Each end of a linear module's carriage, 80 mm wide and 24 high, needs closing over the channel where the belt's tension screws sit, by something a fitter can take off without moving the load. Heights count from the carriage's underside, 2 mm above the beam: the channel is 25 mm wide and 10 high, M3 threads 7 mm deep lie at 19, in the middle and 34.5 mm either side, and two T-slots for nuts, 11 mm wide inside and with their floor at 17, open 22.5 mm either side. When the rubber buffer first touches, the carriage's end is 20 mm from a fixed block that reaches 10 mm up it, and the buffer may be squeezed by no more than 12 mm; 1,200 a year.

Besides closing the channel, this plate is the last stop. At 10 mm thick it meets the fixed block after 10 mm of squeeze, before the buffer's limit of 12. A thin sheet cover would let the buffer be crushed.

It is milled from 6061-T6 flat bar, 79 × 24 mm. That is 0.5 mm inside the carriage on each side, and it sits half a millimetre low: its top stays below the load face, and its lower edge still clears the beam by 1.5 mm.

Two notches in the top edge, 13 mm wide and 8 deep, reach just below the T-slots' floor, so nuts slide in with the plate in place. Three M3 screws, with their heads sunk 3.5 mm so that nothing stands out toward the block, hold it and come out from the end.

The part in CadQuery (millimetres):

```python
"""End plate. Lies on z = 0 with its lower edge on y = 0, 0.5 below the carriage's underside; the notches let nuts into the carriage's T-slots.

END_PLATE_Z and END_PLATE_SCREW_Z count from the beam's underside, 82 below the carriage's."""

import cadquery as cq

CLEARANCE = {3: 3.4, 4: 4.5, 5: 5.5, 6: 6.4}
COUNTERBORE = {3: 6.5, 4: 7.5, 5: 9.5, 6: 11}
END_PLATE_T, END_PLATE_W, END_PLATE_Z, END_PLATE_H = 10, 79, 81.5, 24
END_NOTCH_W, END_NOTCH_Y, END_NOTCH_DEPTH = 13, 22.5, 8
END_PLATE_YS = (-34.5, 0, 34.5)
END_PLATE_SCREW_Z = 101
END_PLATE_SINK = 3.5

notches = (
    cq.Workplane("XY")
    .pushPoints([(s * END_NOTCH_Y, END_PLATE_H) for s in (-1, 1)])
    .rect(END_NOTCH_W, 2 * END_NOTCH_DEPTH)
    .extrude(END_PLATE_T)
)

plate = (
    cq.Workplane("XY")
    .box(END_PLATE_W, END_PLATE_H, END_PLATE_T, centered=(True, False, False))
    .cut(notches)
    .faces(">Z")
    .workplane(origin=(0, 0, END_PLATE_T))
    .pushPoints([(y, END_PLATE_SCREW_Z - END_PLATE_Z) for y in END_PLATE_YS])
    .cboreHole(CLEARANCE[3], COUNTERBORE[3], END_PLATE_SINK)
)

result = plate
```
